The far end of a 3 m lead screw needs a support on the machine's iron bed, three a year. Take the datum on the bed's top, under the point where the 40 mm thread ends and a 25 mm journal begins. The screw's axis runs 60 mm above it, and the journal carries a cylindrical roller bearing NU 205, 25 × 52 × 15, whose inner ring may float. The thrust is taken at the other end, so only about 120 N of screw weight arrives here. A T-slot, 22 mm wide at the top and 38 mm below, runs in the bed right under the axis. A passing slide leaves free 125 mm on one side of the axis and 300 mm on the other. The support must be aligned to the screw on site and then stay put.

The load is tiny, so alignment and a firm seat for the bearing decide the shape. I cut an upright from 40 mm S355 plate and mill its sole and bore.

The bore is 52 mm with a shoulder 8 mm from the inner face. A circlip groove behind the bearing holds its outer ring, and the inner ring floats as the screw warms. The 46 mm throat lets the 40 mm thread end inside the bracket with 3 mm to spare all round. A head of 42 mm radius leaves 16 mm of wall round the seat.

The foot is 152 mm wide and 25 mm high. Its two M12 screws stand 62 mm either side of the axis, well outside the T-slot's undercut. Their 13.5 mm holes allow shifting. Once the screw runs true, two 8 mm dowel holes are reamed through foot and bed together.

CAD program (CadQuery, mm):

```python
"""Tail bracket, drawn lying on its inner face: y points up from the bed's top, z outward along the screw. The brief's datum is at (0, 0, 8), level with the bearing's shoulder."""

import cadquery as cq

CLEAR = {4: 4.5, 5: 5.5, 6: 6.6, 8: 9, 10: 11, 12: 13.5, 16: 17.5, 20: 22}
LEAD_IN = 1
SCREW_HEIGHT = 60
TAIL_T, TAIL_W, TAIL_FOOT, TAIL_R, TAIL_BOLTS, TAIL_BEARING = 40, 152, 25, 42, 62, (25, 52, 15)  # NU 205
TAIL_THROAT = 46
TAIL_SHOULDER = 8
TAIL_GROOVE = (55, 2.15)
TAIL_FILLET = 8
TAIL_SCREWS = [(x, TAIL_T / 2 + 7) for x in (-TAIL_BOLTS, TAIL_BOLTS)]
TAIL_DOWELS = [(x, TAIL_T / 2 - 11) for x in (-TAIL_BOLTS, TAIL_BOLTS)]

bracket = (
    cq.Workplane("XY")
    .moveTo(-TAIL_W / 2, 0)
    .lineTo(TAIL_W / 2, 0)
    .lineTo(TAIL_W / 2, TAIL_FOOT)
    .lineTo(TAIL_R + TAIL_FILLET, TAIL_FOOT)
    .tangentArcPoint((TAIL_R, TAIL_FOOT + TAIL_FILLET), relative=False)
    .lineTo(TAIL_R, SCREW_HEIGHT)
    .threePointArc((0, SCREW_HEIGHT + TAIL_R), (-TAIL_R, SCREW_HEIGHT))
    .lineTo(-TAIL_R, TAIL_FOOT + TAIL_FILLET)
    .tangentArcPoint((-TAIL_R - TAIL_FILLET, TAIL_FOOT), relative=False)
    .lineTo(-TAIL_W / 2, TAIL_FOOT)
    .close()
    .extrude(TAIL_T)
)

# seat of the NU 205
bracket = bracket.copyWorkplane(cq.Workplane("XY", origin=(0, SCREW_HEIGHT, TAIL_T))).cboreHole(
    TAIL_THROAT, TAIL_BEARING[1], TAIL_T - TAIL_SHOULDER
)
groove = (
    cq.Workplane("XY", origin=(0, SCREW_HEIGHT, TAIL_SHOULDER + TAIL_BEARING[2]))
    .circle(TAIL_GROOVE[0] / 2)
    .extrude(TAIL_GROOVE[1])
)
bracket = bracket.cut(groove)
bracket = (
    bracket.faces(">Z")
    .edges("%CIRCLE")
    .filter(lambda e: abs(e.radius() - TAIL_BEARING[1] / 2) < 0.01)
    .chamfer(LEAD_IN)
)

# screws and dowels through the foot
bracket = bracket.copyWorkplane(cq.Workplane("XZ")).pushPoints(TAIL_SCREWS).hole(CLEAR[12], TAIL_FOOT)
bracket = bracket.copyWorkplane(cq.Workplane("XZ")).pushPoints(TAIL_DOWELS).hole(8, TAIL_FOOT)

result = bracket
```
